The worm shaft of a tool changer's gearbox is held at its driven end by this part, which must take the worm's thrust, up to 1.7 kN either way, and keep oil in and coolant out. Measured from the housing's outer face, the sealed double-row bearing (25 x 52 x 20.6) lies from 8.6 mm inside to 12 mm outside, a 25 x 40 x 7 lip seal belongs further out on the same 25 mm shaft, and the belt pulley's 56 mm hub begins 31 mm outside; the housing offers a 60 mm bore and four M5 threads on a 71 mm circle. The worm and its bearings must go in and out as one unit with this part, of which 300 are made a year.

Thrust acts both ways, so the bearing is caught between a shoulder and a circlip. The 52 mm bore ends in a 44 mm shoulder 12 mm outside the housing, which takes the outward push; a DIN 472 ring in a 55 mm groove takes the inward one. The wall outside that groove is still 2 mm.

A 59.97 mm spigot centres the part in the housing, with an O-ring groove in its middle. The flange is 80 x 15 mm with four 5.5 mm holes. Outside it a 60 mm nose holds the lip seal in a 40 mm seat, with a chamber behind it that can be packed with grease. The nose ends 29 mm out, 2 mm short of the pulley.

It is turned from C45 bar, with spigot and bearing seat cut in one chucking so that they run true to each other, then blackened.

The part in build123d (millimetres):

```python
"""Input carrier. z = 0 is its inner end, 16 mm inside the housing's outer face; z runs outward."""

from math import cos, radians, sin
from build123d import *

def bolt_circle(d, count, start=0):
    return [(d / 2 * cos(a), d / 2 * sin(a)) for a in (radians(start + 360 * k / count) for k in range(count))]


def long(steps):
    """Turned pieces are lists of steps (diameter, length), from z = 0 up."""
    return sum(length for _, length in steps)


CLEAR = {5: 5.5, 6: 6.6, 8: 9}  # ISO 273 holes
EDGE = 0.5
GROOVE_W = 2.8
GROOVE_DEEP = 1.55
B6004 = (20, 42, 12)
B3205 = (25, 52, 20.6)
CLIP_52 = (55, 2.15, -4.7, 2)
CAM_Z = 185
WORM_Z = 300
LENGTH = 335
MODULE = 2.5
TEETH = 72
LEAD_ANGLE = 5.85
WORM_LONG = 60
WHEEL_R = MODULE * TEETH / 2 / cos(radians(LEAD_ANGLE))
WORM_R = WORM_Z - CAM_Z - WHEEL_R
WORM_X = 113
WORM = [(20.01, B6004[2]), (26, 57), (2 * (WORM_R + MODULE), WORM_LONG), (32, 84.4), (25.01, 23.6), (24.96, 16), (19.99, 39.5)]
INPUT_FLANGE, INPUT_BOLTS = 15, bolt_circle(71, 4, 22.5)
INPUT_CARRIER, INPUT_CARRIER_BORE = [(59, 7), (59.97, 9), (80, INPUT_FLANGE), (60, 14)], [(52, 28), (44, 6), (36, 3.5), (40, 7.5)]
INPUT_X, INPUT_BEARING_X = LENGTH - long(INPUT_CARRIER[:2]), WORM_X + long(WORM[:4])
INPUT_GROOVE = (CLIP_52[0], INPUT_BEARING_X - INPUT_X - CLIP_52[1] / 2, CLIP_52[1])


def outline(steps, bore=False, edge=EDGE):
    """Corners (r, z) of a stepped shaft or bore, its outside edges chamfered."""
    side, z, corners = -1 if bore else 1, 0, []
    for k, (d, length) in enumerate(steps):
        before, after = [n not in range(len(steps)) or side * (d - steps[n][0]) > 2.4 * edge for n in (k - 1, k + 1)]
        corners += [(d / 2 - side * edge, z), (d / 2, z + edge)] if before else [(d / 2, z)]
        z += length
        corners += [(d / 2, z - edge), (d / 2 - side * edge, z)] if after else [(d / 2, z)]
    return corners


def turned(steps, bore=None, edge=EDGE):
    inside = outline(bore, bore=True) if bore else [(0, 0), (0, long(steps))]
    with BuildSketch() as half:
        Polygon(*outline(steps, edge=edge), *inside[::-1], align=None)
    revolve(Plane.XZ * half.face(), Axis.Z)


def groove(root, z, width, outer=200):
    with BuildSketch(Plane.XY.offset(z)) as ring:
        Circle(outer / 2)
        Circle(root / 2, mode=Mode.SUBTRACT)
    extrude(ring.sketch, width / 2, both=True, mode=Mode.SUBTRACT)


def ring_seat(steps, k):
    """Root diameter, height and width of the O-ring groove in the middle of a spigot."""
    return round(steps[k][0]) - 2 * GROOVE_DEEP, long(steps[:k]) + steps[k][1] / 2, GROOVE_W


with BuildPart() as carrier:
    turned(INPUT_CARRIER, INPUT_CARRIER_BORE)
    groove(*ring_seat(INPUT_CARRIER, 1))
    groove(B3205[0], *INPUT_GROOVE[1:], outer=INPUT_GROOVE[0])
    with Locations(*INPUT_BOLTS):
        Hole(CLEAR[5] / 2)

result = carrier.part
```
